- One sheet of the wound core in a three-phase brushless motor: 0.7 N m steady, 1.9 N m peak, 3,000 rpm.
- All positions from the motor's axis.
- Rotor: 44 mm across, eight magnets.
- End shields: 86 mm square. The stack between them is the motor's visible outside.
- Four M5 screws on a 69.6 mm square are driven from behind, past the stack; heads 8.5 mm across.
- Four M4 tie screws pass through at (38.5, 23) mm and its quarter turns.
- Twelve coils, one to a tooth, wound through the slot mouths by a needle that needs a 1.4 mm lane. Plastic liners go between wire and steel.
- The sheets make a core 38 mm long.
- 760,000 a year.

At 3,000 rpm eight poles reverse the field at 200 Hz, so the core is built of thin sheets. M400-50A, 0.5 mm thick, gives 76 to the core, and at 760,000 a year a progressive die is the clear choice. The strip carries a varnish that bonds the stack.

The bore is 45 mm, for a 0.5 mm air gap. Teeth are 6 mm wide with parallel sides, which leaves the slots widest at the back, where the wire has room. The slot mouth is 2.5 mm, enough for the needle. Behind the slots more than 9 mm of steel closes the magnetic path.

Each corner is hollowed to a 6 mm radius round the M5 screw's axis, which clears its head by 1.75 mm. There are eight 4.5 mm holes for four tie screws: the mirrored set lets a sheet lie either way up. A strip 33 mm wide and 0.3 mm deep runs down each face.

CAD program (CadQuery, mm):

```python
"""Stator lamination."""

from math import cos, radians, sin, tan
import cadquery as cq

CLEARANCE_HOLE = {4: 4.5, 5: 5.5, 6: 6.6}
MOTOR_W = 86
MOTOR_HOLES = 69.6
HOLLOW_R, SHOULDER_R = 6, 3
FACE_STRIP_W, FACE_STRIP_DEPTH = 33, 0.3
TIE_AT = (38.5, 23)
TIE_THREAD = 4
SHEET_T = 0.5
SLOTS = 12
STATOR_BORE_R, TOOTH_TIP, SLOT_BOTTOM, TOOTH_W, SLOT_OPENING = 22.5, 24, 32.5, 6, 2.5


def sheet(*corners):
    """A sheet with a closed outline through corners (x, y), or (x, y, radius) where they are rounded."""
    body = cq.Workplane("XY").polyline([corner[:2] for corner in corners]).close().extrude(SHEET_T)
    for corner in corners:
        if len(corner) > 2:
            x, y, radius = corner
            body = body.edges(cq.selectors.NearestToPointSelector((x, y, SHEET_T / 2))).fillet(radius)
    return body


def quartered(x, y):
    """A point and its three turns about z."""
    return [(x, y), (-y, x), (-x, -y), (y, -x)]


TIES_AT = quartered(*TIE_AT)
SHEET_HOLES_AT = TIES_AT + [(x, -y) for x, y in TIES_AT]  # a sheet fits either way up


def motor_corners():
    """The motor's section: a square with hollowed corners. The stack has a shallow strip down each face."""
    side, wall = MOTOR_W / 2, MOTOR_HOLES / 2 - HOLLOW_R
    strip = [
        (side, -FACE_STRIP_W / 2 - FACE_STRIP_DEPTH),
        (side - FACE_STRIP_DEPTH, -FACE_STRIP_W / 2),
        (side - FACE_STRIP_DEPTH, FACE_STRIP_W / 2),
        (side, FACE_STRIP_W / 2 + FACE_STRIP_DEPTH),
    ]
    quarter = strip + [(side, wall, SHOULDER_R), (wall, wall, HOLLOW_R), (wall, side, SHOULDER_R)]
    return [(*quartered(x, y)[k], *radius) for k in range(4) for x, y, *radius in quarter]


def slot_corners():
    """A stator slot along x, between two parallel-sided teeth; its last and first corner lie in the opening."""
    half = radians(180 / SLOTS)
    flank = TOOTH_W / 2
    side = [
        (along * cos(half) + flank * sin(half), flank * cos(half) - along * sin(half), 1.2)
        for along in (TOOTH_TIP, SLOT_BOTTOM)
    ]
    middle = [(SLOT_BOTTOM / cos(half), 0), *((x, -y, r) for x, y, r in reversed(side))]
    lip = (TOOTH_TIP + sin(half) * SLOT_OPENING / 2) / cos(half) - tan(half) * SLOT_OPENING
    return [(lip, -SLOT_OPENING / 2), *side, *middle, (lip, SLOT_OPENING / 2)]


def slot_punch_corners():
    mouth = STATOR_BORE_R - 1.5
    return [(mouth, -SLOT_OPENING / 2), *slot_corners(), (mouth, SLOT_OPENING / 2)]


lamination = (
    sheet(*motor_corners())
    .faces(">Z")
    .workplane(origin=(0, 0, SHEET_T))
    .hole(2 * STATOR_BORE_R)
    .pushPoints(SHEET_HOLES_AT)
    .hole(CLEARANCE_HOLE[TIE_THREAD])
)

slot_punch = sheet(*slot_punch_corners())
for k in range(SLOTS):
    lamination = lamination.cut(slot_punch.rotate((0, 0, 0), (0, 0, 1), (k + 0.5) * 360 / SLOTS))

result = lamination
```
